Needed: the top of a post that carries a robot's long sensor bar, 30 a year. The bar must lift off after two screws and two toggle latches at each post are undone.

The bar is an upside-down channel of 2 mm sheet, 236 mm wide inside, with 3 mm inside bends and flanges that end 63 mm below the datum. The datum is the underside of its top sheet, over the post's axis.

- Post: 35 mm square steel tube, closed at its top by this part and cut to suit its height.
- Two M5 screws come down through the bar, 60 mm either side of the axis.
- One latch on each side, seated in the plane of the flange's inner face. Four M4 screws on 19 mm along the bar by 16 mm high, centred 77 mm below the datum.
- Each latch can pull up with 1.6 kN, 15 mm outside its seat.
- Outdoor use.

The part has to fill the channel and also give the latches a seat below the bar's flanges. One folded strip does both: 5 mm S235, laser cut, 70 mm wide and bent down on each side. It is 235 mm over its outer faces, so the flanges guide the bar sideways. The channel's full 236 mm would leave no play: the head's own coat, about 0.1 mm on each face, would make it 0.2 mm too wide, and folding errors come on top. At 235 mm there is 0.8 mm of play after the coat, and a head that is folded 0.5 mm too wide still has 0.3 mm. Each latch sits 0.5 mm inside the plane of the flange's inner face, which its swinging hook takes up. The outer bend radius of 10 mm clears the bar's 3 mm corners.

The tabs reach 94 mm down, which leaves 9 mm of metal below the centres of the lower latch screws. A latch at full pull bends its tab with 1,600 N × 17.5 mm = 28 N m. On 70 × 5 mm that is 96 MPa.

Five millimetres also gives enough thread to tap the M5 and M4 holes directly, so no loose nuts are needed inside the bar. An 8 mm hole in the middle lets air out of the post while it is welded shut. The head is coated with the post.

The part in OpenSCAD (millimetres):

```openscad
// Post head. It carries the sensor bar, and on each side a latch that draws the bar's flange down.
//
// x runs across the bar and y along it; z = 0 is the top of the post's tube, 5 mm below the brief's datum.

$fn = 96;

SKIN = 2;
BAR_W = 240;
BAR_TOP = 1165;
POST_HEAD_W = 70;
POST_HEAD_T = 5;
POST_HEAD_DROP = 94;
POST_HEAD_SCREW_X = 60;
POST_HEAD_PLAY = 0.5;  // on each side in the bar's channel, for the coat and folding errors
POST_TOP = BAR_TOP - SKIN - POST_HEAD_T;
LATCH_HOLES = [19, 16];
LATCH_Z = BAR_TOP - 79;
SIDES = [-1, 1];
THROUGH = 1000;
VENT_D = 8;  // lets the air out of a tube while it is welded shut
eps = 0.01;

side = BAR_W / 2 - SKIN - POST_HEAD_PLAY;
t = POST_HEAD_T;

module hole(d) {
    cylinder(d = d, h = THROUGH, center = true);
}

// A block from bottom to top, with its two upper corners rounded.
module arch(half_w, bottom, top, r) {
    hull() {
        translate([-half_w, bottom]) square([2 * half_w, 1]);
        for (s = SIDES) translate([s * (half_w - r), top - r]) circle(r);
    }
}

// The section of the folded sheet.
module folded() {
    difference() {
        arch(side, t - POST_HEAD_DROP, t, 2 * t);
        arch(side - t, t - POST_HEAD_DROP - eps, 0, t);
    }
}

difference() {
    rotate([90, 0, 0]) linear_extrude(POST_HEAD_W, center = true) folded();

    hole(VENT_D);
    for (s = SIDES) translate([s * POST_HEAD_SCREW_X, 0, 0]) hole(5);
    for (i = SIDES, j = SIDES)
        translate([0, i * LATCH_HOLES[0] / 2, LATCH_Z - POST_TOP + j * LATCH_HOLES[1] / 2])
            rotate([90, 0, 90]) hole(4);
}
```
